- Closes a gear shaft's bearing and carries an emergency handwheel, which must stay still while the shaft turns.
- Datum: the gear cover's outer face.
- Cover: 47 mm bore, bearing's outer ring 2 mm below the face, four M6 on 62 mm.
- Shaft: 19.96 mm, 308 rpm, greased; seal 20 × 35 × 7. From 98 mm on it is square, for the wheel.
- Handwheel: 36 mm bore, 54 mm deep. Its hub starts at 59 mm and is pushed in to 45 mm. A 6 mm retaining screw, 8 mm from the hub's end, and a ball plunger, 32 mm from it, point inward.
- Safety ring: M45 × 1.5 bore, 26 mm long. It bars the hub at 59 mm, and is screwed back ten turns to let it in fully.
- Hand force: 150 N at 160 mm radius.
- 40 a year.

A wheel carried by the shaft would be dragged round by it. So this fixed cap reaches out over the shaft as a hollow journal, and the wheel sits on that. The 21 mm bore clears the shaft by 0.5 mm all round.

From the bearing outward, a 1.5 mm spigot leaves the bearing 0.5 mm of end play, and a 7 mm flange takes the bolts and the seal. The M45 thread follows. Its shoulder at 18 mm stops the ring after 15 mm, which is ten turns, with its end at 44 mm. The hub can then reach its own stop at 45 mm.

The seal is pressed in from the spigot's end, where a sharp edge could shave or tilt it. So its 35 mm seat opens there with a lead-in 1 mm long, at 20° to the axis. The seat is 8.5 mm deep, which leaves 7.5 mm of full bore for the 7 mm seal.

The 35.92 mm journal ends at 98 mm, 1 mm short of the pushed-in wheel's socket. A wide groove lets the retaining screw travel the 14 mm and no further out. Two V-grooves, 14 mm apart, give the ball its places.

The retaining groove is weakest, 29 mm over the 21 mm bore. A push at the rim bends it with 150 N × 160 mm = 24 N m, or 14 MPa. Mild steel is ample, and all but the bolt holes is turned.

The model, in build123d:

```python
"""Layshaft cap. Its neck is threaded for the delay ring; beyond it lies the handwheel's journal, with the keeper's groove and two for the detent."""

import math
from build123d import *

CLEAR = {3: 3.4, 4: 4.5, 5: 5.5, 6: 6.6, 8: 9, 10: 11, 12: 13.5, 16: 17.5, 20: 22}
END_PLAY = 0.5
PILOT = 0.06
RELIEF = 4
GEAR_S = 1038
GEAR_DEEP = 99
GEAR_COVER_T = 15
GEAR_COVER_S = GEAR_S + GEAR_DEEP
GEAR_FACE_S = GEAR_COVER_S + GEAR_COVER_T
FIRST_S = 1106
FIRST_B = 20
SPACER_T = 10
LAY_BEARING = (20, 47, 14)
LAY_FRONT_S = FIRST_S + FIRST_B + SPACER_T
CAP_T = 7
LAY_CAP_D, LAY_CAP_BOLTS, LAY_CAP_NECK_D, LAY_CAP_L = 76, (62, 4, 0), 46, 45
LAY_SEAL = (LAY_BEARING[0], 35, 7)
SEAL_LEAD, SEAL_LEAD_ANGLE = 1, 20  # the lead-in of the seal's seat: length, and degrees to the axis
HAND_S = 1211
HAND_BORE = 36
HAND_BORE_L = 54
HAND_PLAY = 0.08
HAND_STROKE = HAND_S - GEAR_FACE_S - LAY_CAP_L
SQUARE_S = HAND_S + HAND_BORE_L - HAND_STROKE - 1
KEEPER_Z = 8
KEEPER_GROOVE_D = 29
DETENT_Z = 32
DETENT_DEEP = 1.5
DETENT_FLOOR = 1.6
DELAY_THREAD = 45
DELAY_PITCH = 1.5
DELAY_L = 26
DELAY_TURNS = 10
DELAY_S, DELAY_TRAVEL = HAND_S - DELAY_L, DELAY_TURNS * DELAY_PITCH


def turn(point, angle, about=(0, 0)):
    """A point turned by an angle, and counted from another."""
    c, s = math.cos(math.radians(angle)), math.sin(math.radians(angle))
    return (about[0] + point[0] * c - point[1] * s, about[1] + point[0] * s + point[1] * c, *point[2:])


def circle_of(pattern):
    d, count, first = pattern
    return [turn((d / 2, 0), first + 360 * k / count) for k in range(count)]


def outline(*points, plane=Plane.XY):
    """A polygon; a third number rounds that corner."""
    with BuildSketch(plane) as sketch:
        area = sum(a[0] * b[1] - a[1] * b[0] for a, b in zip(points, points[1:] + points[:1]))
        Polygon(*[p[:2] for p in (points if area > 0 else points[::-1])], align=None)
        for x, y, radius in (p for p in points if len(p) == 3):
            fillet(sketch.vertices().sort_by_distance((x, y, 0))[0], radius)
    return sketch.sketch


def profile(*points):
    """Half of a turned section, as radius and z; a third number chamfers that corner."""
    corners = []
    for before, point, after in zip(points[-1:] + points[:-1], points, points[1:] + points[:1]):
        here = Vector(point[:2])
        corners += [here + (Vector(p[:2]) - here).normalized() * point[2] for p in (before, after)] if len(point) == 3 else [here]
    return outline(*[(c.X, c.Y) for c in corners], plane=Plane.XZ)


def boss(d, start, end, at=((0, 0),), mode=Mode.ADD):
    """Cylinders along z."""
    with Locations(*[(x, y, (start + end) / 2) for x, y in at]):
        Cylinder(d / 2, abs(end - start), mode=mode)


def bore(d, start, end, at=((0, 0),)):
    boss(d, start, end, at, Mode.SUBTRACT)


def cap(d, bolts, spigot_d, spigot_l, *middle, flare=0):
    """Its bore widens by flare all round, from the last point of middle to the spigot's end."""
    with BuildPart() as lid:
        revolve(profile(((spigot_d - PILOT) / 2, -spigot_l, 0.3), ((spigot_d - PILOT) / 2, 0), (d / 2, 0), (d / 2, CAP_T, 1), *middle, (middle[-1][0] + flare, -spigot_l)), Axis.Z)
        bore(CLEAR[6], 0, CAP_T, circle_of(bolts))
    return lid.part


shaft, d, width = LAY_BEARING
neck, groove, journal, hole = LAY_CAP_NECK_D / 2, KEEPER_GROOVE_D / 2, (HAND_BORE - HAND_PLAY) / 2, shaft / 2 + 0.5
hub, end = HAND_S - GEAR_FACE_S, SQUARE_S - GEAR_FACE_S
flank, half = hub + KEEPER_Z + 3, DETENT_FLOOR / 2
vee = [(0, -half - DETENT_DEEP), (DETENT_DEEP, -half), (DETENT_DEEP, half), (0, half + DETENT_DEEP)]
detents = [(journal - deep, hub + DETENT_Z - pushed + z) for pushed in (HAND_STROKE, 0) for deep, z in vee]
shoulder, crest = DELAY_S - DELAY_TRAVEL - GEAR_FACE_S, DELAY_THREAD / 2
threaded = [(neck, shoulder), (crest - 1.2, shoulder), (crest - 1.2, shoulder + 2 * DELAY_PITCH), (crest, shoulder + 2 * DELAY_PITCH), (crest, LAY_CAP_L, 1)]
seat, spigot = LAY_SEAL[1] / 2, GEAR_FACE_S - LAY_FRONT_S - width - END_PLAY

result = cap(LAY_CAP_D, LAY_CAP_BOLTS, d, spigot, (neck, CAP_T), *threaded, (journal, LAY_CAP_L), (journal, LAY_CAP_L + RELIEF), (groove, LAY_CAP_L + RELIEF),
           (groove, flank), (journal, flank), *detents, (journal, end, 1), (hole, end), (hole, CAP_T), (seat, CAP_T), (seat, SEAL_LEAD - spigot), flare=SEAL_LEAD * math.tan(math.radians(SEAL_LEAD_ANGLE)))
```
